We need a front bumper for a tracked toy that will drive into skirting boards all day. At stall its two tracks push with 16 N together, and the bumper takes that anywhere along its face.

It mounts on the upright polystyrene nose wall, 1.5 mm thick and 105 mm wide. Datum is the line through two holes in that wall, 34 mm to each side of the centreline. From 2.5 mm below that line the wall curves back. It ends 3.5 mm above the line, where the removable body carries on in the same plane. The left hole is round, 3.1 mm. The right one is a slot of 3.1 x 4.1 mm, long way across the vehicle.

The bumper should protect the whole width of the nose. The headlamps begin 7.7 mm above the datum line, and it may stand out no more than 12 mm. Quantity: 50,000 a year.

HIPS suits both demands: it takes knocks, and it cements to the polystyrene nose.

The bumper is 106 mm long, 10.5 high and 8.5 deep. It covers the nose and stays 2.5 mm under the headlamps. A solid bar of that size would sink and warp in the mould, so it is a box, open toward the nose, with 1.2 mm walls and a 1.5 mm front.

Sixteen newtons on a thin front need support from behind. Five webs stand in the box, at the middle and 22 and 44 mm to each side. Two pegs at 34 mm also run through to the front wall. Along its top the box's edge rests on the body's nose, just above the joint. The lower edge lacks such a seat, since the nose wall curves away from it. A blow at mid-height comes level with the pegs, 4.7 mm below the top edge's seat, and with that seat alone it could put the full 16 N on their glue. So the webs run out to the plane of the box's edge and pass the blow to the flat of the nose wall, which reaches down to 2.5 mm below the pegs. Webs that ended even 0.5 mm inside the box would leave it to the glue. The outer two, 10 mm beyond the pegs, serve for blows near the ends. The bumper is pressed flat on the wall while its cement is wet, so that the webs bear from the start.

The pegs are 3 mm thick and reach 3.5 mm past the edge, through the wall. Hollow, webs and pegs all face one way, so a plain core forms them.

CAD program (CadQuery, mm):

```python
"""Bumper."""

import math
import cadquery as cq

WALL = 1.5
THIN_WALL = 1.2
DRAFT = 1.0
ROOT_R = 0.4
PEG_D = 3.0  # cemented pegs of the trim
BUMPER_SIZE = (106.0, 10.5, 8.5)
BUMPER_PEG_Y = 34.0
PEG_LENGTH = 3.5
WEB_X = (-44, -22, 0, 22, 44)


def lean(height, angle=DRAFT):
    return abs(height) * math.tan(math.radians(angle))


def block(x, y, height, draft, corner, edge):
    """A drafted block: x by y at its foot, narrowing upward, with a rounded top edge."""
    outline = cq.Sketch().rect(x, y).vertices().fillet(corner)
    return (
        cq.Workplane("XY")
        .placeSketch(outline)
        .extrude(height, taper=draft)
        .faces(">Z")
        .edges()
        .fillet(edge)
    )


# A box that is open toward the nose, with pegs that stand out of it; its face looks along +Z.
length, width, depth = BUMPER_SIZE
ceiling = depth - WALL
bumper = block(length, width, depth, 2, 2, 0.9).cut(
    block(length - 2 * THIN_WALL, width - 2 * THIN_WALL, ceiling, 2, 1, THIN_WALL / 2)
)

peg = (
    cq.Workplane("XZ")
    .polyline([
        (0, -PEG_LENGTH),
        (PEG_D / 2 - 0.4, -PEG_LENGTH),
        (PEG_D / 2, 0.4 - PEG_LENGTH),
        (PEG_D / 2, 0),
        (PEG_D / 2 + lean(depth - 1), depth - 1),
        (0, depth - 1),
    ])
    .close()
    .revolve(360, (0, 0), (0, 1))
)
for peg_x in (-BUMPER_PEG_Y, BUMPER_PEG_Y):
    bumper = bumper.union(peg.translate((peg_x, 0, 0)))

# the roots of the pegs
bumper = bumper.edges(
    cq.selectors.BoxSelector(
        (-BUMPER_PEG_Y - 1, -1, ceiling - 0.1), (BUMPER_PEG_Y + 1, 1, ceiling + 0.1)
    )
).fillet(ROOT_R)

# webs, flush with the box's edge, that pass a blow to the nose wall
web_top = 0.5 + lean(depth - 1)
web = (
    cq.Workplane("XZ")
    .polyline([(-0.5, 0), (0.5, 0), (web_top, depth - 1), (-web_top, depth - 1)])
    .close()
    .extrude(width / 2 - 0.9, both=True)
)
for web_x in WEB_X:
    bumper = bumper.union(web.translate((web_x, 0, 0)))


def at_web_root(edge):
    """Whether an edge is one at which a web meets the walls or the ceiling of the box."""
    c = edge.Center()
    return (
        any(abs(c.x - web_x) < 1 for web_x in WEB_X)
        and abs(c.y) < width / 2 - THIN_WALL + 0.1
        and 1 < c.z < ceiling + 0.1
    )


bumper = bumper.edges().filter(at_web_root).fillet(ROOT_R)

result = bumper
```
